- Two crossed straps hold up the toe of a limp left foot while an exoskeleton swings the leg. This is the one that starts on the inner side of the shin.
- Upper end: sewn to a leather tab 32 mm wide. The tab's end is about 43 mm ahead of the ankle axis and 234 mm above the floor.
- Lower end: one 4 mm rivet in the outer wall of the foot's shell, 152 mm ahead of the axis and 19 mm up. The two ends are 118 mm apart sideways, and the strap passes over the instep and over its partner.
- Worn, the tab is drawn up by 72 mm. With the toe lifted 15°, 44 mm of that is left over, and the strap must then pull with about 22 N.
- Two a year.

The pull must last while the foot moves, so the strap itself is the spring: elastic webbing of 22 N/44 mm = 0.5 N/mm. It is 30 mm wide, about the tab's own width at the seam, and 1.5 mm thick. As drawn it meets the tab at 26°, so that a corner of the lap stands about 7 mm past the tab's edge. Sew it in line with the tab, which turns on its stud. The path is then some 10 mm shorter, and the tab's next hole, 12 mm on, takes that up.

It winds half a turn from the inner shin to the outer forefoot. Laid as a slanting band it needs no fold, and the blank is a plain straight length. Between tab end and rivet it measures about 297 mm. A 22 mm lap for the seam and 11 mm beyond the rivet make 330 mm in all. Drawn up by 72 mm, it stretches by about a quarter.

The path arches high over the instep, to lie on top of its partner. The only hole is 4.2 mm, for the rivet. The webbing is cut unstretched, and the cut seals its edges.

The part in FreeCAD (millimetres):

```python
"""Inner toe strap left."""

import math
import FreeCAD as App
import Part
from FreeCAD import Vector


def tan(angle):
    return math.tan(math.radians(angle))


RIVET_HOLE = 4.2
DRAFT = 3
ANKLE_W = 88
BALL_X = 7
BALL_RIM = 31
STUD_FOOT = 2.5
TAB_SPACER = 7
STUD_SEATS = (-1, -107)
TAB_XS = (STUD_SEATS[0] + TAB_SPACER + STUD_FOOT, STUD_SEATS[1] - STUD_FOOT)
TOE_STRAP_W, TOE_AXIS, TOE_START, TOE_RIVET, TOE_R, TOE_LAP = 30, 26, (-43, 234), (-152, 19), 12, 22
TOE_SHOULDER, TOE_ARCH = (8, 16), (34, 50)  # outer and inner strap: where each leaves the side of the shin, and where it turns down to the rim
WEB_T = 1.5


def toe_band(inner, side):
    """The path of the inner or outer toe strap of a leg, from under its leather tab to the far rim of the forefoot."""
    flare = BALL_RIM * tan(DRAFT) + WEB_T / 2
    top, toe = (TAB_XS[1] + WEB_T / 2, BALL_X + flare) if inner else (TAB_XS[0] - WEB_T / 2, -ANKLE_W - BALL_X - flare)
    return [(side * top, -40, 0), (side * top, TOE_SHOULDER[inner], TOE_R), (side * toe, TOE_ARCH[inner], TOE_R), (side * toe, -20, 0)]


def legs(path):
    """A path with rounded corners as its straights and bends: (start, heading, length, turn in degrees)."""
    points = [Vector(x, y, 0) for x, y, _ in path]
    radii = [r for _, _, r in path]
    found, here = [], points[0]
    for k in range(1, len(points)):
        way = (points[k] - points[k - 1]).normalize()
        onward = (points[k + 1] - points[k]).normalize() if k + 1 < len(points) else way
        turn = math.degrees(math.atan2(way.cross(onward).z, way.dot(onward)))
        back = radii[k] * tan(abs(turn) / 2)
        found.append((here, way, (points[k] - here).dot(way) - back, 0))
        if back:
            found.append((points[k] - way * back, way, radii[k] * math.radians(abs(turn)), turn))
        here = points[k] + onward * back
    return found


def along(leg, share):
    """The point and the heading at a share of a straight or bend."""
    start, way, length, turn = leg
    if not turn:
        return start + way * (length * share), way
    inward = Vector(-way.y, way.x, 0) * (length / math.radians(turn))
    rotation = App.Rotation(Vector(0, 0, 1), turn * share)
    return start + inward - rotation.multVec(inward), rotation.multVec(way)


def drape(path, t, plane, start, slope, half):
    """A band of even thickness. Its middle line begins at height start and climbs by slope; its rims lie half below and above."""

    def section(leg, s, share):
        point, way = along(leg, share)
        middle = start + slope * (s + leg[2] * share)
        low, high = Vector(0, 0, middle - half), Vector(0, 0, middle + half)
        out = Vector(-way.y, way.x, 0) * (t / 2)
        corners = [point - out + low, point + out + low, point + out + high, point - out + high]
        return Part.makePolygon([plane.multVec(corner) for corner in corners + corners[:1]])

    parts, s = [], 0
    for leg in legs(path):
        if not leg[3]:
            parts.append(Part.makeLoft([section(leg, s, 0), section(leg, s, 1)], True, True))
        else:
            parts.append(Part.makeLoft([section(leg, s, k / 8) for k in range(9)], True, False))
        s += leg[2]
    return parts[0].multiFuse(parts[1:]).removeSplitter()


inner = True
side = 1

band = toe_band(inner, side)
plane = App.Placement(Vector(0, *TOE_START), App.Rotation(Vector(1, 0, 0), 180 - TOE_AXIS))
length, first, last = sum(leg[2] for leg in legs(band)), band[0], band[-1]
rivet = plane.inverse().multVec(Vector(last[0], *TOE_RIVET))
slope = rivet.z / (length - (rivet.y - last[1]) + first[1])
half, start = TOE_STRAP_W / 2 * math.hypot(1, slope), first[1] * slope
leaving, landing = [plane.Rotation.multVec(Vector(0, way, slope)).normalize() for way in (1, -1)]

part = drape(band, WEB_T, plane, start, slope, half)

# trim both ends square to the strap
part = part.cut(Part.makeCylinder(500, 500, plane.Base - leaving * TOE_LAP, leaving * -1))
part = part.cut(Part.makeCylinder(500, 500, Vector(0, *TOE_RIVET) + landing * 11, landing))

# rivet hole
part = part.cut(Part.makeCylinder(RIVET_HOLE / 2, 6, Vector(last[0] - 3, *TOE_RIVET), Vector(1, 0, 0)))

result = part.removeSplitter()
Part.show(result)
```
